This piece joins a robot camera's turntable to the two arms that hold its tilting head. Datum: turntable's top face and pan axis; x points back, y to the right.

- Turntable: 176 mm across at the top, bore 156, four M4 threads at 45° on a 168 mm circle.
- Arms: flat seats at y ±81, each with six M4 screws at x ±23 and heights 20, 52 and 84. The arms are 90 mm wide, with their inner edges at y ±73.
- Head: tilt axis at 112. It sweeps a radius of 106 mm within y ±38, 82 mm within y ±55, and 62 mm at y ±66. Its flat sides lie at y ±72; lugs on them reach y ±77.5, but never come below a height of 103.
- Cable: a rubber bush of 12.5 mm at y 79.

The head weighs 2.3 kg; reckon with 3 g. Its lower lens, 44 mm across and 30 mm below the tilt axis, should see 30° down over this piece. Rain must drain. Twenty a year.

The shape is a shallow cup with a stout post at each arm screw row. Milled from solid, most of the billet would become chips, so I cast it in A356. At 20 a year that means sand. With 1.5° of draft and no undercuts it needs no core.

The floor's upper face is at 3 mm, low enough for the head's 106 mm sweep. The rim is scooped to 20 mm or less front and back; the whole lens sees clear to about 23° down and is partly shaded at 30°. At the sides it rises into two posts each, up to 91 mm.

A 155.8 mm spigot, 3 mm deep, centres the yoke in the turntable. The posts' faces are cut at y ±81 and take twelve M4 threads. Four seats for the turntable's screws lie in grooves down the outside of the rim. A 12.5 mm hole takes the bush.

Two 6 mm drains leave through the back, just above the floor.

The part in build123d (millimetres):

```python
"""Yoke."""

import math
from build123d import *

CLEAR = {3: 3.4, 4: 4.5, 5: 5.5, 6: 6.6, 8: 9}
WELL = {3: 6.5, 4: 8, 5: 10}  # counterbores, DIN 974
HULL_TOP = 272
SHIM_T = 2
LID_T = 2
LID_GAP = SHIM_T
DECK_T = 15
DECK_Z = HULL_TOP + LID_GAP + LID_T
DECK_TOP = DECK_Z + DECK_T
PROFILE = 20
UPRIGHT_L = 95
CROSS_TOP = DECK_TOP + PROFILE + UPRIGHT_L
TILT_Z = 665
SPACER_L = 17
SEAT_T = 4
FOOT_Z = CROSS_TOP + PROFILE + SPACER_L + SEAT_T
SHELL = 3.5
DRAFT = 1.5
CAST_R = 3
DRAFT_TAN = math.tan(math.radians(DRAFT))
FOOT_H = 82
TABLE_H = 23
TABLE_BORE = 156
TABLE_GAP = 1
TABLE_Z = FOOT_Z + FOOT_H + TABLE_GAP
YOKE_Z = TABLE_Z + TABLE_H
YOKE_D, YOKE_WALL, YOKE_UNDERSIDE, YOKE_FLOOR, YOKE_PCD, YOKE_SCREW_Z = 176, 6.5, -1, 3, 168, 6
YOKE_SPIGOT, YOKE_WEB_Y, YOKE_ROUND, POST_W = (4.5, 3), 65.5, 69, 13
RATING_PAD, RATING_PAD_X = (26, 44, 1), -50  # on the yoke's floor
DRAIN_D, DRAIN_Y = 6, 25  # at the back of yoke and turntable
SCOOP = [(-90, 10), (-68, 35), (-36, 60)]  # the yoke's rim seen from the side
AXIS_H = TILT_Z - YOKE_Z
ARM_W = 90
ARM_IN = 73
ARM_PAD = 81
ARM_SCREW_X = 23
ARM_SCREW_ZS = (-28, -60, -92)
HEAD_LEAD_Y = 79
BUSH_D = 12.5
BUSH_L = 9
UP = (Align.CENTER, Align.CENTER, Align.MIN)
SIDES = (-1, 1)


def polar(radius, angle):
    return radius * math.cos(math.radians(angle)), radius * math.sin(math.radians(angle))


def on_circle(d, count, start=45):
    return [polar(d / 2, start + 360 * k / count) for k in range(count)]


def corners(length, width):
    return [(i * length / 2, j * width / 2) for i in SIDES for j in SIDES]


def chamfered(points):
    """The points of an outline; a third number cuts that corner by so much."""
    out = []
    for k, (a, b, *cut) in enumerate(points):
        for other in (points[k - 1], points[(k + 1) % len(points)]) if cut else ():
            way = (Vector(*other[:2]) - Vector(a, b)).normalized() * cut[0]
            out.append((a + way.X, b + way.Y))
        out += [] if cut else [(a, b)]
    return out


def outline(points, plane=Plane.XY):
    """A face inside the points; a third number rounds that corner."""
    if sum(p[0] * q[1] - q[0] * p[1] for p, q in zip(points, [*points[1:], points[0]])) < 0:
        points = points[::-1]
    with BuildSketch(plane) as sketch:
        Polygon(*[p[:2] for p in points], align=None)
        for a, b, radius in (p for p in points if len(p) > 2):
            fillet(sketch.vertices().sort_by_distance((a, b))[0], radius)
    return sketch.sketch


def turned(points):
    """The half section (radius, height) of a round piece."""
    return outline(chamfered(points), Plane.XZ)


def at(origin, z, x=None):
    """A place whose z axis points along z."""
    return Plane(origin, x_dir=x, z_dir=z).location


def spread(place, points, z=0, flip=False):
    """Places at the points of a face; flipped ones look the other way."""
    return [place * Pos(x, y, z) * Rot(180 * flip, 0, 0) for x, y in points]


def drafted(sketch, height, widen=False):
    """A sketch drawn along its normal, with the castings' draft."""
    with BuildPart() as body:
        extrude(sketch, height, taper=-DRAFT if widen else DRAFT)
    return body.part


def radial_slots(radius, length, width, z, angles=(45, 135, 225, 315)):
    """Round-ended bars that run outward from points on a circle."""
    with BuildSketch(Plane.XY.offset(z)) as slots:
        with Locations(*[Location(polar(radius + length / 2, angle), angle) for angle in angles]):
            SlotCenterToCenter(length, width)
    return slots.sketch


YOKE_SCREWS = on_circle(YOKE_PCD, 4)
ARM_SCREWS = [(s * ARM_SCREW_X, z) for s in SIDES for z in ARM_SCREW_ZS]
YOKE_GROOVE, POST_TOP_Z, SPIGOT_D = 8.5, AXIS_H + ARM_SCREW_ZS[0] + 7, TABLE_BORE - 0.2
DRAINS = [(YOKE_D / 2 + 5, s * DRAIN_Y) for s in SIDES]
YOKE_DRAINS, YOKE_DRAIN_L = [(x, y, YOKE_FLOOR + DRAIN_D / 2 + 0.2) for x, y in DRAINS], 22


def plan_of(length, width, radius, *spots, z=0):
    with BuildSketch(Plane.XY.offset(z)) as plan:
        with Locations(*spots or [(0, 0)]):
            RectangleRounded(length, width, radius)
    return plan.sketch


def yoke_casting(stock):
    """A cup, scooped out in front and behind, with two posts at each side for an arm. z = 0 lies on the turntable."""
    rise = POST_TOP_Z - YOKE_FLOOR
    with BuildPart() as bowl:
        wall, web = ([(half, YOKE_FLOOR, CAST_R), (half + rise * DRAFT_TAN, POST_TOP_Z)] for half in (YOKE_D / 2 - YOKE_WALL, YOKE_WEB_Y))
        revolve(outline([(0, YOKE_FLOOR), *wall, (0, POST_TOP_Z)], Plane.XZ), Axis.Z)
        extrude(outline(web + [(-y, *rest) for y, *rest in web[::-1]], Plane.YZ), YOKE_D, both=True, mode=Mode.INTERSECT)
        add(drafted(radial_slots(YOKE_PCD / 2, 10, YOKE_GROOVE + 2 * SHELL + 5, YOKE_FLOOR), rise), mode=Mode.SUBTRACT)
    with BuildPart() as yoke:
        with BuildSketch(Plane.XZ):
            with BuildLine():
                ThreePointArc(*SCOOP)
                Line(SCOOP[-1], (0, SCOOP[-1][1]))
                Polyline((0, 0), (SCOOP[0][0], 0), SCOOP[0])
                mirror(about=Plane.YZ)
            make_face()
        extrude(amount=YOKE_D, both=True)
        add(drafted(plan_of(ARM_W + 2, 40, 1, *[(0, s * (ARM_IN + 19.5)) for s in SIDES], z=YOKE_FLOOR), rise, True), mode=Mode.SUBTRACT)  # rebates for the arms
        add(drafted(plan_of(POST_W + 2 * rise * DRAFT_TAN, 22, 3, *corners(2 * ARM_SCREW_X, 2 * (ARM_PAD - 3)), z=YOKE_FLOOR), rise))
        with Locations((0, HEAD_LEAD_Y, YOKE_FLOOR)):  # for the bush
            Cone(BUSH_D / 2 + 5, BUSH_D / 2 + 4, BUSH_L - YOKE_FLOOR, align=UP)
        Cone(YOKE_D / 2, YOKE_D / 2 - POST_TOP_Z * DRAFT_TAN, POST_TOP_Z, align=UP, mode=Mode.INTERSECT)
        add(bowl.part, mode=Mode.SUBTRACT)
        with BuildPart(mode=Mode.SUBTRACT):  # room for the head's flat sides
            with Locations((0, 0, AXIS_H)):
                Cylinder(YOKE_ROUND, YOKE_D, rotation=(90, 0, 0))
            add(drafted(plan_of(YOKE_D, 2 * ARM_IN, 1, z=AXIS_H - YOKE_ROUND), YOKE_ROUND, True), mode=Mode.INTERSECT)
        add(drafted(radial_slots(YOKE_PCD / 2, 10, YOKE_GROOVE, YOKE_SCREW_Z + 1), rise, True), mode=Mode.SUBTRACT)  # a groove down to each screw
        add(drafted(plan_of(*RATING_PAD[:2], 2, (RATING_PAD_X, 0), z=YOKE_FLOOR), RATING_PAD[2]))
        inner, spigot = SPIGOT_D / 2 - YOKE_SPIGOT[0], SPIGOT_D / 2 + stock  # the underside, with its spigot in the turntable
        flange = [(spigot + 0.2, -stock), (YOKE_D / 2 - 0.2, -stock), (YOKE_D / 2, 0)] if stock else [(spigot, 0)]
        revolve(turned([(0, 0), (0, YOKE_UNDERSIDE), (inner - 0.5, YOKE_UNDERSIDE), (inner, -YOKE_SPIGOT[1]), (spigot, -YOKE_SPIGOT[1]), *flange]), Axis.Z)
    return yoke.part


with BuildPart() as yoke:
    add(yoke_casting(0))
    with Locations(*[(0, s * (ARM_PAD + 10), BUSH_L + 1) for s in SIDES]):  # the posts' faces
        Box(2 * ARM_SCREW_X + 20, 20, AXIS_H, align=UP, mode=Mode.SUBTRACT)
    with Locations(*[at((x, s * ARM_PAD, AXIS_H + z), (0, s, 0)) for x, z in ARM_SCREWS for s in SIDES]):
        Hole(4 / 2, ARM_PAD - YOKE_WEB_Y + 1)
    with Locations(*spread(Location(), YOKE_SCREWS, YOKE_SCREW_Z + 1)):
        CounterBoreHole(CLEAR[4] / 2, WELL[4] / 2, 1)
    with Locations((0, HEAD_LEAD_Y, BUSH_L)):
        Hole(BUSH_D / 2, BUSH_L + YOKE_SPIGOT[1])
    with Locations(*[at(spot, (1, 0, 0)) for spot in YOKE_DRAINS]):
        Hole(DRAIN_D / 2, YOKE_DRAIN_L)

result = yoke.part
```
